- Collects the current of twelve parallel battery cells, 60 A at peak, and passes it to one 10 mm² lead.
- The cells stand in a row at 23 mm pitch. A nickel-plated steel plate, 0.3 mm thick, is welded to them through fusible necks that must bear no force.
- Datum: the row's centre line, and the row's middle along it.
- The cells' vents and necks need the first 6 mm beside the line; the plastic holder ends at 19.5 mm.
- The holder has pilots for 3.5 mm tapping screws 13.5 mm from the line, at 69 and 115 mm each way from the middle. Their heads are 2.9 mm high.
- An insulating cover lies 6 mm above the cell ends.
- The lead rises between two cells, 92 mm from the middle.
- 1,000 a year.

The steel plate alone has about 4 mm² of unbroken section beside the cells, too little for this current. A copper bar soldered along it does the collecting.

It is 12 × 2 mm and 242 mm long. The lead's 5 mm hole lies 92 mm from the middle, so nine of the twelve cells feed past the nearest screw hole: 45 A through (12 - 4) × 2 = 16 mm², or 2.8 A/mm². The width starts 1.5 mm clear of the vents and ends flush with the holder. With the plate and a screw head, the 2 mm thickness leaves 0.8 mm under the cover.

Four screws in 4 mm holes fix bar and plate to the holder, two of them 23 mm either side of the lead. A pull on the lead therefore goes into the plastic and not into the cells' necks. The bar is laser cut and tumbled, and both solder joints are made on the bench.

The model, in build123d:

```python
"""Terminal bar. Copper bar, soldered to an end plate, that gathers an end group's current. Four screws hold both to the holder, so that the cells' necks bear nothing;
the lead is soldered into the hole between two of them, on the bench.
x = 0 is the bar's middle, 13.5 mm from the row's centre line; y = 0 is the row's middle, and z = 0 lies on the steel plate."""

from build123d import *

TERMINAL_L = 242
TERMINAL_W = 12
TERMINAL_T = 2
TERMINAL_EYE_Y = -92
TERMINAL_SCREWS = (-115, -69, 69, 115)
TAPPING_CLEAR = 4


def plate(width, length, t, holes=(), d=0, corner=2):
    with BuildPart() as flat:
        with BuildSketch():
            RectangleRounded(width, length, corner)
            if holes:
                with Locations(*holes):
                    Circle(d / 2, mode=Mode.SUBTRACT)
        extrude(amount=t)
    return flat.part


with BuildPart() as bar:
    add(plate(TERMINAL_W, TERMINAL_L, TERMINAL_T, [(0, y) for y in TERMINAL_SCREWS], TAPPING_CLEAR))
    with Locations((0, TERMINAL_EYE_Y)):
        Hole(5 / 2)

result = bar.part
```
